In a surge protector base, this conductor joins a wire terminal to a plug socket and carries pulses of up to 40 kA (8/20 µs), but no load current. Measured from the base's middle and the housing floor it lies on, the socket is welded on at x 17.8, where it takes up x 14.4 to 21.2. The terminal's M6 screw stands on the conductor at x 34.6 with 3.8 kN, and a cage, 8.8 mm wide inside and reaching from x 28.6 to 39.6, presses the wire up against its underside at a height of 13.2 mm. We need 200,000 a year.

Two levels have to be joined, 13.2 mm apart, without a joint in the surge path. A strip of ETP copper, 7 x 2 mm, folded to a Z does it with two bends. Its 14 mm² warms by less than 1 K in a 40 kA pulse (22,000 A²s).

The width of 7 mm leaves 0.9 mm on each side inside the cage. The upright leg stands at x 23.4 to 25.4. Its lower bend, with an inner radius of 1.6 mm, starts at x 21.8, just past the socket, so the weld sits on flat metal; the cage begins 3.2 mm beyond the leg. The upper limb ends level with the cage at x 39.6 and supports the wire over the cage's whole length.

At 200,000 a year the strip is sheared and folded on a multi-slide, with no waste at the sides. It is tinned after the socket is welded on, so the weld is covered too.

CAD program (FreeCAD, mm):

```python
"""Terminal strip. x counts from the base's middle; z = 0 lies 8 mm below the housing floor."""

import FreeCAD as App
import Part
from FreeCAD import Vector

TERMINAL_X = 34.6
FLOOR_Z = 8
STRIP_T, STRIP_W, STRIP_R, JAW_Z, LEG_X, FOOT_X = 2, 7, 1.6, 21.2, 23.4, 12.8
CAGE_X = (-6, 5)


def round_bends(shape, corners, radius):
    """Fillet the edges across the strip that pass through the given (x, z) corners."""
    points = [Vector(x, 0, z) for x, z in corners]
    edges = [e for e in shape.Edges
             if any(e.CenterOfMass.distanceToPoint(p) < 1e-4 for p in points)]
    return shape.makeFillet(radius, edges)


end_x = TERMINAL_X + CAGE_X[1]
outline = [
    (FOOT_X, FLOOR_Z),
    (LEG_X + STRIP_T, FLOOR_Z),
    (LEG_X + STRIP_T, JAW_Z),
    (end_x, JAW_Z),
    (end_x, JAW_Z + STRIP_T),
    (LEG_X, JAW_Z + STRIP_T),
    (LEG_X, FLOOR_Z + STRIP_T),
    (FOOT_X, FLOOR_Z + STRIP_T),
]
points = [Vector(x, -STRIP_W / 2, z) for x, z in outline]
section = Part.Face(Part.makePolygon(points + points[:1]))
strip = section.extrude(Vector(0, STRIP_W, 0))

# inside, then outside of the two bends
strip = round_bends(strip, [outline[2], outline[6]], STRIP_R)
strip = round_bends(strip, [outline[1], outline[5]], STRIP_R + STRIP_T)

result = strip
Part.show(result)
```
